We need a seal between the upper and lower shells of a drone's hub, to keep spray and soot off the electronics (IP54). Measured from the hub's centre, the rim has six flats at 205 mm, one square to each arm at 60° steps, and six at 197 mm between them. Both shell edges are 2 mm thick and flush with that outline.

With the upper shell screwed down, the gap between the edges is 1.6 mm. At each arm the lower edge is interrupted, and the seal crosses the arm's root and its rubber boot, whose tops are level with the rim. The root's two upper corners are rounded to a 4 mm radius, and the boot, upright beside them, leaves these roundings open. A deck plate stands just inside, reaching 196 mm from the centre at the arms. The upper shell comes off for service; the seal should stay behind on the lower one. 60 a year.

The gap is even and flat but for the rounded corners of the arm roots, so a flat ring will do, and 60 a year doesn't justify a rubber mould. I laser-cut it in one piece from soft closed-cell EPDM sponge sheet, which stands weather and leaves no joint to leak.

The sheet is 2 mm thick. Closing to 1.6 mm squeezes it by 0.4 mm, or 20 %, enough to take up small waves in the shell edges. Soft sponge resists that with about 0.03 MPa, which on a 2 mm edge is 0.06 N/mm, or some 80 N round the 1.3 m rim. Solid rubber of 60 Shore A would push with about 0.7 MPa, or 1.8 kN in all, and bow the plastic shells between their screws.

The outside follows the rim at 205 and 197 mm. The band is 8 mm wide, so its inner edge at the arms is at 197 mm, 1 mm clear of the deck plate. That covers the 2 mm shell edges with room for misplacement and bridges the arm roots without a break. I glue the ring to the lower shell's edge alone, so it stays there when the upper shell comes off.

The flat ring doesn't close the roundings under it. At each of the twelve corners a gap 4 mm wide and 4 mm deep leads into the hub, and 0.4 mm of squeeze can't fill it, so the ring alone would miss IP54. Before it goes on, I therefore fill these gaps over the boot's whole depth with neutral-cure silicone, strike it off level with the rim and leave it to cure. The ring then lies on a level bed and is squeezed by the same 0.4 mm there as elsewhere. The lower shell's edge is masked meanwhile, as the ring's glue won't hold on silicone.

CAD program (CadQuery, mm):

```python
"""Rim seal."""

import math
import cadquery as cq

ARMS = 6
RIM_ARM_R = 205
RIM_SIDE_R = 197
SEAL_T = 2
SEAL_W = 9
ANGLES = [360 / ARMS * k for k in range(ARMS)]


def polar(r, angle, across=0):
    a = math.radians(angle)
    return (r * math.cos(a) - across * math.sin(a), r * math.sin(a) + across * math.cos(a))


def hub_outline(arm_r, side_r):
    """A hexagon with its corners cut off for the arms."""
    half = 2 * (side_r - arm_r * math.cos(math.pi / ARMS))
    return [polar(arm_r, a, t) for a in ANGLES for t in (-half, half)]


def make_rim_seal():
    """Before it goes on, the rounded corners of the arm roots are filled level with the rim with neutral-cure silicone."""
    return (
        cq.Workplane("XY")
        .polyline(hub_outline(RIM_ARM_R, RIM_SIDE_R))
        .close()
        .polyline(hub_outline(RIM_ARM_R - SEAL_W + 1, RIM_SIDE_R - SEAL_W + 1))
        .close()
        .extrude(SEAL_T)
    )


result = make_rim_seal()
```
